A small gearmotor turns the head of a solar tracker through a pair of spur gears and a worm. Your part is the larger spur gear, on the end of the worm's shaft.

The shaft end is 10 mm thick and 17 mm long, starts at a shoulder and has a flat 1 mm deep along its whole length. Take that shoulder as the datum. The motor's pinion has 26 teeth, module 1.5, 20° pressure angle, and lies from 0 to 10 mm. Its axis is 54 mm above the shaft's.

Screw heads end 1.8 mm behind the shoulder, and a rib of the housing passes 39 mm below the shaft's axis.

The motor gives 2.5 N m, and 4 N m at its current limit, in both directions at about 72 rpm. The gears are greased for life inside a closed housing. The tracker is carried by hand, so spare weight is unwelcome. Plan for 2,000 a year.

The centre distance settles the teeth: 2 x 54 / 1.5 = 72 in all, less the pinion's 26, leaves 46. Their tips reach 36 mm from the axis, clear of the rib at 39.

The gear is turned from C45 bar, hobbed and hardened, since it runs for life on one greasing. At the motor's limit a tooth carries 4 / 0.0195 = 205 N. With a 10 mm face and a form factor of 0.4 that is 205 / (10 x 1.5 x 0.4) = 34 MPa in bending, so strength is no concern.

The bore has a matching flat, which takes the torque. An M4 set screw in the 22 mm hub only keeps the gear from sliding off. The hub points away from the shoulder, where the screw heads leave no room.

Six 13 mm holes through the web take out about 62 g. The hub's root is rounded at 0.6 mm against cracks in quenching.

The model, in FreeCAD:

```python
"""Yaw gear."""

import math

import FreeCAD as App
import Part
from FreeCAD import Vector

GEAR_WINDOW_D = 13
GEAR_WINDOW_R = 21
BACKLASH = 0.08  # of the module, on all gears
WORM_END_D = 10
YAW_MODULE = 1.5
YAW_GEAR_TEETH = 46
GEAR_FACE = 10
GEAR_HUB = 7
YAW_HUB_D = 22
ROOT_R = 0.6
SHAFT_FLAT = 1
SCREW_D = 4

X, Z = Vector(1, 0, 0), Vector(0, 0, 1)


def turned(point, angle):
    return App.Rotation(Z, angle).multVec(point)


GEAR_WINDOWS = [turned(Vector(GEAR_WINDOW_R, 0, 0), a) for a in range(30, 360, 60)]


def teeth(module, count):
    """Involute teeth at 20 degrees, one of them on +X."""
    pitch = module * count / 2
    pressure = math.radians(20)
    base, tip, root = pitch * math.cos(pressure), pitch + module, pitch - 1.25 * module

    def half(r):
        a = math.acos(base / r)
        return math.degrees(math.pi / 2 / count - BACKLASH * module / 2 / pitch
                            + math.tan(pressure) - pressure - math.tan(a) + a)

    def flank(side):
        radii = [root + (tip - root) * f for f in (0, 0.15, 0.4, 0.7, 1)]
        curve = Part.BSplineCurve()
        curve.interpolate([turned(Vector(r, 0, 0), side * half(r)) for r in radii])
        return curve.toShape()

    def arc(r, *angles):
        return Part.Arc(*[turned(Vector(r, 0, 0), a) for a in angles]).toShape()

    step = 360 / count
    tooth = [
        flank(-1),
        arc(tip, -half(tip), 0, half(tip)),
        flank(1),
        arc(root, half(root), step / 2, step - half(root)),
    ]
    edges = [edge.rotated(Vector(), Z, k * step) for k in range(count) for edge in tooth]
    return Part.Face(Part.Wire(edges))


def flatted_bore(d, height):
    flat = Part.makeBox(d, 2 * d, height, Vector(d / 2 - SHAFT_FLAT + 0.02, -d, 0))
    return Part.makeCylinder(d / 2, height).cut(flat)


# Teeth and hub
gear = teeth(YAW_MODULE, YAW_GEAR_TEETH).extrude(Vector(0, 0, GEAR_FACE))
gear = gear.fuse(Part.makeCylinder(YAW_HUB_D / 2, GEAR_HUB, Vector(0, 0, GEAR_FACE)))

# Rounded against quench cracks
hub_root = [
    e for e in gear.Edges
    if isinstance(e.Curve, Part.Circle)
    and abs(e.Curve.Radius - YAW_HUB_D / 2) < 1e-4
    and abs(e.CenterOfMass.z - GEAR_FACE) < 1e-4
]
gear = gear.makeFillet(ROOT_R, hub_root)

# The shaft's flat drives the gear; its set screw keeps it in place
bore = flatted_bore(WORM_END_D, GEAR_FACE + GEAR_HUB)
screw = Part.makeCylinder(SCREW_D / 2, YAW_HUB_D / 2 + 1, Vector(0, 0, GEAR_FACE + GEAR_HUB / 2), X)
windows = [Part.makeCylinder(GEAR_WINDOW_D / 2, GEAR_FACE, p) for p in GEAR_WINDOWS]

result = gear.cut(bore).cut(screw).cut(windows)
Part.show(result)
```
